When power fails, a fitter must be able to shift a hydraulic valve by pushing a thin rod into the end of its solenoid tube. This part passes the push through the tube's closed end. Zero is the inner face of that end.

- The end has a 6 mm hole, 17.5 mm long to the outside, with a mouth chamfered to 6.8 mm inside
- Inside, the tube is 18.2 mm wide
- The plunger's back rests 5 mm inside the face and has to be driven to 8 mm; in normal use it also comes back to 2 mm
- Unless pushed by hand, the part must leave the plunger free
- Tank oil at up to 160 bar pushes the part outward; it must never leave the tube
- A 3.5 × 1.5 mm O-ring seals it over the whole travel
- It mustn't be pressed by accident
- Yearly need: 100,000

Pressure sets the form: 160 bar on a 6 mm hole is 452 N outward. A 9 mm head on the inside holds the pin captive. The head is 1.5 mm thick and sees about 16 MPa in shear.

With the head against the face, 3.5 mm remain to the resting plunger, and 0.5 mm when it comes back. Another 3 mm shifts the valve, so the travel is 6.5 mm.

The shank is 5.95 mm thick and 16.5 mm long, which leaves its end 1 mm below the tube's. A rod reaches it and a stray hand doesn't.

The ring's groove runs from 12 to 14 mm. Pushed right in, it lies at 5.5 to 7.5 mm, still inside the hole. Its 3.6 mm floor squeezes the ring by 20%. Even the whole 452 N through that core would be 44 MPa.

Brass C360 turns quickly from bar in one clamping and slides well in a steel hole. A 0.4 mm chamfer at the outer end helps it in.

The part in CadQuery (millimetres):

```python
"""Override pin."""

import cadquery as cq

LEAD_IN = 0.4
OVERRIDE_D, OVERRIDE_L, OVERRIDE_HEAD_D, OVERRIDE_HEAD_T = 5.95, 16.5, 9, 1.5
OVERRIDE_RING_AT = 13
OVERRIDE_GROOVE_D = 3.6
OVERRIDE_GROOVE_W = 2

pin = cq.Workplane("XY").circle(OVERRIDE_D / 2).extrude(OVERRIDE_L)
pin = pin.faces(">Z").edges().chamfer(LEAD_IN)

head = cq.Workplane("XY").circle(OVERRIDE_HEAD_D / 2).extrude(-OVERRIDE_HEAD_T)

groove = (
    cq.Workplane("XY", origin=(0, 0, OVERRIDE_RING_AT - OVERRIDE_GROOVE_W / 2))
    .circle(OVERRIDE_D)
    .circle(OVERRIDE_GROOVE_D / 2)
    .extrude(OVERRIDE_GROOVE_W)
)

result = pin.union(head).cut(groove)
```
